Fitters reach the wiring and the 380 V gear in an air shower's roof through two openings. This lid closes one of them. It keeps hands off live parts and dust out, and may only open with a tool. One person lifts it off.

Measure from the opening's centre, x along it. The opening is 1,150 x 320 in a flat sheet roof, whose outer edges lie 25 beyond it at both ends and on one long side. Round it are 16 M4 nuts on 1,168 x 338, seven along and three across.

A foam strip 18 wide seals the rim, and spacers 8 across hold it at 2 mm. Two stiffening ribs, 1,130 long, are welded underneath, with their feet between y = 135 and 155 on either side.

The booth passes through a wall opening only 20 above the roof, screw heads included. We build 600 lids a year; they are wiped with isopropanol.

The lid is a flat laser-cut blank of 1.0 stainless 304 without a single bend. The two welded ribs and the row of screws keep it straight, so folded edges are not needed.

At 1,186 x 356 it laps the opening by 18 all round, which is the width of the foam. It still stays 7 inside the roof's edges. The screws run along the middle of that lap, 9 from the lid's edge.

The sixteen holes are 5 across for M4. Half a millimetre of play each way lets all the screws find their nuts.

The sheet weighs 1.186 x 0.356 x 0.001 x 7,900 = 3.3 kg, which one person can lift off. Foam gap and sheet together take 3 of the 20 mm of headroom, so low screw heads pass easily.

The part in build123d (millimetres):

```python
"""Roof lid."""

import math
from build123d import *

T = 1
CLEAR = {3: 3.4, 4: 4.5, 5: 5.5, 6: 6.6, 8: 9, 10: 11}
LAP = 25
SCREW_PITCH = 200  # the most along a gasket
HATCH = (1150, 320)
LID_LAP = 18
CUT = Mode.SUBTRACT


def row(pitch, count):
    return [(k - (count - 1) / 2) * pitch for k in range(count)]


def border(w, h, across, up, y=0):
    """Evenly spaced points round a rectangle."""
    return [(a, y + b) for i, a in enumerate(row(w / (across - 1), across)) for j, b in enumerate(row(h / (up - 1), up))
            if i in (0, across - 1) or j in (0, up - 1)]


def gasket_screws(w, h, lap=LAP, y=0):
    """Round an opening of this size."""
    return border(w + lap, h + lap, *[math.ceil((side + lap) / SCREW_PITCH) + 1 for side in (w, h)], y)


LID_SCREWS = gasket_screws(*HATCH, LID_LAP)


def blank(w, h, t, r=3):
    """A flat plate on z = 0 with rounded corners."""
    with BuildSketch() as outline:
        RectangleRounded(w, h, r)
    extrude(outline.sketch, t)


def pierce(points, d, plane=Plane.XY, reach=5):
    """Round holes through the sheet that lies at the plane."""
    with BuildSketch(plane) as holes:
        with Locations(*points):
            Circle(d / 2)
    extrude(holes.sketch, reach, both=True, mode=CUT)


t = T
hole = CLEAR[4] + 0.5

with BuildPart() as lid:
    blank(HATCH[0] + 2 * LID_LAP, HATCH[1] + 2 * LID_LAP, t)
    pierce(LID_SCREWS, hole)

result = lid.part
```
